- Joins a folding rotor arm's hinge to the front corner of a drone's frame; one design serves left and right.
- Datum: the side rail's outer face (x = 0, outward) and the cross beam's centreline (y = 0, aft).
- Two corner plates, 40 mm apart, hold it with M4 bolts at (8, 0), (6, 67), (33.3, 10.4) and (54.8, 47.6).
- The hinge seats on a face centred at (49.3, 26), at mid-height, turned 30° forward of x. It has four M5 screws on a 22 mm square, rolled 25° one way on the left and the other way on the right. They reach 10 mm into this part.
- Motor leads leave the rail's outer face at y = 15, at mid-height, through a bush whose flange is 23.8 mm across and stands 1 mm proud. They pass on through the middle of the hinge's face, in a 20 mm hole.
- Load: 111 N of lift, 507 mm out from the face.
- Outdoors, with pesticide spray.
- 600 a year, and 600 more for the rear corners with a 19° roll, where the leads' bush sits 49 mm from the cross beam's centreline.

Lift bends the hinge face by 111 × 0.507 = 56 N m. Shared by four rolled screws, that puts about 1.7 kN on the worst one. The face is therefore 12 mm thick and gives each M5 screw 10 mm of thread.

Behind it the block only has to reach the rail, so two webs run back to toes there and the middle stays open for the leads. This outline is constant over the 40 mm height. With 1,200 blocks a year on one section, an extrusion die pays: each block is sawn off, then drilled and tapped in a jig and anodised.

Left and right corners need opposite roll, so I tap both sets of four holes. They lie on one circle round the 20 mm lead hole, at least 10.6 mm apart between centres, which leaves over 5 mm of metal between threads. One part number then fits both sides.

CAD program (build123d, mm):

```python
"""Front root block, drawn in its place at the right front corner.

The origin is the middle of the drone's frame: the brief's datum lies at x = 143, y = -190, and z = 0 is mid-height.
"""

import math
from build123d import *

HINGE_X, HINGE_Y = 220, 180  # where an open arm's axis passes its hinge pin
SPREAD = 30  # of an open arm from the x axis
FRONT = -1
REAR = 1
ROLL = {FRONT: 25, REAR: 19}  # of the hinge about the arm: front arms fold up, rear arms down
M4_CLEAR = 4.5
RAIL_W = 30
RAIL_H = 40
RAIL_X = 128
BEAM_Y = 190
RAIL_OUT = RAIL_X + RAIL_W / 2
FLANGE_PCD = 46  # leg socket's bolts
TIE_Y = 123
ROOT_HALF, ROOT_WALL, ROOT_BOLT, ROOT_TOE = 27, 12, 21.5, 6
CLEVIS_BACK = 32
ROOT_PITCH, LEAD_BORE = 22, 20  # four M5 round the way for the leads, which an XT60 plug passes
HANG = (Align.CENTER, Align.CENTER, Align.MAX)
CUT = Mode.SUBTRACT
Z = Vector(0, 0, 1)


def sin(angle):
    return math.sin(math.radians(angle))


def cos(angle):
    return math.cos(math.radians(angle))


def at(point, up=Z, ahead=None):
    """A place whose z axis points along up."""
    return Location(Plane(point, x_dir=ahead, z_dir=up))


def four(size, centre=(0, 0)):
    return [(centre[0] + a * size[0] / 2, centre[1] + b * size[1] / 2) for a in (-1, 1) for b in (-1, 1)]


def shape(points, radius=0):
    """A flat outline through points, with rounded corners."""
    turning = sum(a[0] * b[1] - b[0] * a[1] for a, b in zip(points, [*points[1:], points[0]]))
    with BuildSketch() as outline:
        Polygon(*(points if turning > 0 else points[::-1]), align=None)
        if radius:
            fillet(outline.vertices(), radius)
    return outline.sketch


def on_root(back, aside):
    """A point in plan behind the face that carries the hinge."""
    back += CLEVIS_BACK
    return (HINGE_X - back * cos(SPREAD) + aside * sin(SPREAD), -HINGE_Y + back * sin(SPREAD) + aside * cos(SPREAD))


FLANGE_BOLTS = [(RAIL_X + FLANGE_PCD / 2 * a, -BEAM_Y + FLANGE_PCD / 2 * b) for a, b in ((0, -1), (-1, 0), (0, 1), (1, 0))]
ROOT_BOLTS = [on_root(ROOT_WALL / 2, ROOT_BOLT), on_root(ROOT_WALL / 2, -ROOT_BOLT), (RAIL_OUT + ROOT_TOE, -TIE_Y), FLANGE_BOLTS[3]]
ROOT_EDGE = [(RAIL_OUT + 2 * ROOT_TOE, -BEAM_Y - ROOT_TOE), on_root(0, -ROOT_HALF), on_root(0, ROOT_HALF), (RAIL_OUT + 2 * ROOT_TOE, -TIE_Y + ROOT_TOE)]
ROOT_FACE = at((*on_root(0, 0), 0), (cos(SPREAD), -sin(SPREAD), 0), (sin(SPREAD), cos(SPREAD), 0))


def root_section():
    """The extruded section: a thick face, and two webs that end in toes on the rail."""
    toe, front, back = RAIL_OUT + 2 * ROOT_TOE + 1, -BEAM_Y + ROOT_TOE - 1, -TIE_Y - ROOT_TOE + 1
    hollow = [(RAIL_OUT, back), (toe - 1, back), (toe + 3, back + 5), on_root(ROOT_WALL, ROOT_HALF - 4.5), on_root(ROOT_WALL, 5 - ROOT_HALF), (toe + 4, front - 3), (toe, front), (RAIL_OUT + 3, front), (RAIL_OUT, front - 3.5)]
    return shape([(RAIL_OUT, -BEAM_Y - ROOT_TOE), *ROOT_EDGE, (RAIL_OUT, -TIE_Y + ROOT_TOE), *hollow], 1.5)


def root_screws(end):
    """Two sets of four, so that one block serves the left and the right corner."""
    return [ROOT_FACE * Rot(Z=s * ROLL[end]) * Pos(*p) for s in (-1, 1) for p in four((ROOT_PITCH, ROOT_PITCH))]


end = FRONT

with BuildPart() as block:
    extrude(root_section(), amount=RAIL_H / 2, both=True)
    with Locations(*ROOT_BOLTS):
        Hole(M4_CLEAR / 2)
    with Locations(ROOT_FACE):
        Cylinder(LEAD_BORE / 2, ROOT_WALL + 1, align=HANG, mode=CUT)
    with Locations(*root_screws(end)):
        Cylinder(2.5, ROOT_WALL + 1, align=HANG, mode=CUT)  # M5

result = block.part
```
